- Holds a potentiometer and an idler gear's pin under a servo's deck, as one unit built beforehand.
- Datum: potentiometer axis and front face; z is up.
- Potentiometer: body 12 mm across, 4 mm deep, below z = 0. Bush 5 mm, 1.2 mm high; lug 1.2 mm at x = −4.3.
- Its gear, 6.2 mm in radius, turns at z = 2.9 to 4.2.
- Idler pin: 0.96 mm, at (5.57, −5.02), foot at z = 0.7. The idler's underside is at 2.6. This pin locates the unit in the deck.
- Deck seats, open downward from z = 4.6 to 6.7: round, 3.8 mm, at (8.48, 2.56); slot, 3.5 × 3.8 mm, pointing at the idler pin, at (−4.72, −8.24).
- A 1.6 mm tapping screw enters 4.9 mm below each seat's ceiling.
- Walls at x = −7.0 and 10.7.
- Forces are small, but the potentiometer must not rock.
- 30,000 a year; hand assembly.

A 1.2 mm plate, as thick as the bush is high, carries everything. Arms 3.9 mm wide reach out to two posts and the idler pin's boss.

The potentiometer snaps in. Two hooks, 0.85 mm thick, catch 0.35 mm of its rim. Over 4.15 mm of length that bends them by 1.5 × 0.85 × 0.35 / 4.15² = 2.6%. Acetal stands this; glass-filled nylon, still dry from the mould, would be near breaking. A window over each barb lets the mould form it without a slide. Six crush ribs grip the bush, so the body does not rock when the gear reverses, and a hole for the lug stops it turning.

The posts are 3.4 mm at the top and rest against the seats' ceilings. Their 1.3 mm pilot holes are 5.6 mm deep, more than the screws need. One post turns the unit to its angle in the slot, and the other has room all round, so the idler's pin alone sets the position. That pin is pressed 1.85 mm deep into its boss.

CAD program (build123d, mm):

```python
"""Feedback carrier. Acetal: holds the potentiometer and the idler's pin; the origin lies on the potentiometer's axis"""

from collections import namedtuple
from math import cos, radians, sin, tan
from build123d import *

LENGTH = 40.5
WIDTH = 20.2
DRAFT = 0.5  # degrees; the posts taper toward their tops
LEAD_IN, SMALL_LEAD_IN, BORE_LEAD_IN = 0.3, 0.2, 0.15  # the default; at posts and the holes for screws, bush and lug; at the idler pin's socket
SLIP = 0.1
RUN = 0.04  # a pin is this much under its gear's reamed bore
PRESS = 0.03
CRUSH, CRUSH_RIB_W = 0.1, 0.25  # narrow ribs that give, round the potentiometer's bush
END_PLAY, THRUST_GAP = 0.15, 0.05  # the whole float along each axis, and the part of it that lies under each gear
Stage = namedtuple("Stage", "module pinion wheel angle shift thinning room")
IDLER_STAGE = Stage(0.3, 10, 30, 20, 0.35, 0.05, 0.25)
POT_STAGE = IDLER_STAGE._replace(wheel=40)  # 12:1 in all, so six turns sweep 180 degrees
IDLER_ANGLE, POT_ANGLE = -52, 138  # output to idler, idler to potentiometer


def centres(stage):
    return stage.module * (stage.pinion + stage.wheel) / 2


def polar(r, degrees):
    return Vector(r * cos(radians(degrees)), r * sin(radians(degrees)))


OUTPUT = Vector(0, (LENGTH - WIDTH) / 2)
IDLER = OUTPUT + polar(centres(IDLER_STAGE), IDLER_ANGLE)
POT = IDLER + polar(centres(POT_STAGE), POT_ANGLE)
MIDDLE_BORE, FAR_BORE, IDLER_BORE = 1.8, 1.5, 1  # of the gears
MIDDLE_PIN_D, FAR_PIN_D, IDLER_PIN_D = (d - RUN for d in (MIDDLE_BORE, FAR_BORE, IDLER_BORE))
IDLER_PIN_FOOT = 14.1
IDLER_Z = (16, 18, 19.4)  # pinion, then wheel
CARRIER_Z, CARRIER_MARGIN, CARRIER_ARM_W, IDLER_BOSS_D = (13.4, 14.6), 0.6, 3.9, 3
CARRIER_POSTS = NEAR_POST, FAR_POST = Vector(6.6, 13), Vector(-6.6, 2.2)  # near to and far from the idler's pin
CARRIER_POST_D, CARRIER_POST_TOP, CARRIER_PILOT, CARRIER_PILOT_DEPTH = 3.4, 20.1, 1.3, 5.6
HOOK_W, HOOK_T, HOOK_BARB, HOOK_NOSE, HOOK_GAP = 2.4, 0.85, 0.45, 0.8, 0.1
WINDOW_W, WINDOW_L = 2.8, 1.1  # over each barb
POT_D = 12
POT_H = 4
POT_BUSH_D = 5
POT_LUG_D = 1.2
POT_LUG_X = -4.3
ON_FLOOR = (Align.CENTER, Align.CENTER, Align.MIN)


def half_section(points):
    """A face through (radius, z) points, to be revolved about Z."""
    return Face(Wire.make_polygon([(r, 0, z) for r, z in points]))


def socket(d, mouth, floor, lead=LEAD_IN, draft=0):
    """The room of a round hole from its mouth, which has a lead-in, to its floor."""
    way, r = (1 if floor > mouth else -1), d / 2
    end = r - abs(floor - mouth) * tan(radians(draft))
    return Solid.revolve(half_section([(0, mouth), (r + lead, mouth), (r, mouth + way * lead), (end, floor), (0, floor)]), 360, Axis.Z)


def ribbed_socket(d, mouth, floor):
    """The room of a hole whose six crush ribs grip a bush of size d."""
    with BuildSketch(level(mouth)) as gaps:
        Circle((d + SLIP) / 2)
        with PolarLocations(d / 2, 6):
            Rectangle(4 * CRUSH, CRUSH_RIB_W, mode=Mode.SUBTRACT)
    return socket(d - CRUSH, mouth, floor, SMALL_LEAD_IN + SLIP / 2).fuse(Solid.extrude(gaps.face(), (0, 0, floor - mouth)))


def level(z):
    return Plane.XY.offset(z)


def extrude_drafted(amount, angle=DRAFT, mode=Mode.ADD, end_r=0):
    """Extrudes the last sketch along Z, its walls leaning in by the draft angle; end_r rounds the far edges, such as a pocket's floor."""
    plain, pull = extrude(amount=amount, mode=Mode.PRIVATE), 1 if amount > 0 else -1
    neutral = Plane(origin=(0, 0, plain.vertices().sort_by(Axis.Z, reverse=pull < 0)[0].Z), z_dir=(0, 0, pull))
    for solid in plain.solids():
        solid = solid.draft([f for f in solid.faces() if abs(f.normal_at().Z) < 0.5], neutral, angle)
        add(solid.fillet(end_r, solid.edges().group_by(Axis.Z, reverse=pull < 0)[-1]) if end_r else solid, mode=mode)


plate, post_top, boss_top = (z - CARRIER_Z[0] for z in (CARRIER_Z[1], CARRIER_POST_TOP, IDLER_Z[0] - THRUST_GAP))
posts, idler = [at - POT for at in CARRIER_POSTS], IDLER - POT
hook, catch = POT_D / 2 + HOOK_GAP, -POT_H - END_PLAY
with BuildPart() as carrier:
    with BuildSketch():
        Circle(POT_D / 2 + CARRIER_MARGIN)
        Rectangle(HOOK_W + 2 * HOOK_T, 2 * (hook + HOOK_T))
        for at in (*posts, idler):
            with Locations(Pos(at / 2) * Rot(0, 0, Vector(1, 0).get_signed_angle(at, Vector(0, 0, 1)))):
                SlotCenterToCenter(at.length, CARRIER_ARM_W)
    extrude(amount=plate)
    # Posts, and the boss of the idler's pin
    with BuildSketch(level(plate)):
        with Locations(*posts):
            Circle(CARRIER_POST_D / 2 + (post_top - plate) * tan(radians(DRAFT)))
    extrude_drafted(post_top - plate)
    chamfer(carrier.edges().group_by(Axis.Z)[-1], SMALL_LEAD_IN)
    with BuildSketch(level(plate)):
        with Locations(idler):
            Circle(IDLER_BOSS_D / 2)
    extrude_drafted(boss_top - plate, 1)
    with Locations(*posts):
        add(socket(CARRIER_PILOT, post_top, post_top - CARRIER_PILOT_DEPTH, SMALL_LEAD_IN), mode=Mode.SUBTRACT)
    with Locations(idler):
        add(socket(IDLER_PIN_D - PRESS, boss_top, IDLER_PIN_FOOT - CARRIER_Z[0], BORE_LEAD_IN), mode=Mode.SUBTRACT)
    # The lug clocks the potentiometer; ribs grip its bush, so that it doesn't rock when the wiper turns back
    add(ribbed_socket(POT_BUSH_D, 0, plate), mode=Mode.SUBTRACT)
    with Locations((POT_LUG_X, 0)):
        add(socket(POT_LUG_D + SLIP, 0, plate, SMALL_LEAD_IN), mode=Mode.SUBTRACT)
    # Two snap hooks, each under a window through which the mould forms its barb
    with BuildSketch(Plane.YZ):
        Polygon((hook, 0), (hook - 0.05, catch), (hook - HOOK_BARB, catch), (hook - HOOK_BARB, catch - 0.15),
                (hook, catch - HOOK_NOSE), (hook + HOOK_T - 0.06, catch - HOOK_NOSE), (hook + HOOK_T, 0), align=None)
        mirror(about=Plane.YZ)
    extrude(amount=HOOK_W / 2, both=True)
    with GridLocations(0, 2 * hook - WINDOW_L, 1, 2):
        Box(WINDOW_W, WINDOW_L, plate, align=ON_FLOOR, mode=Mode.SUBTRACT)

result = carrier.part
```
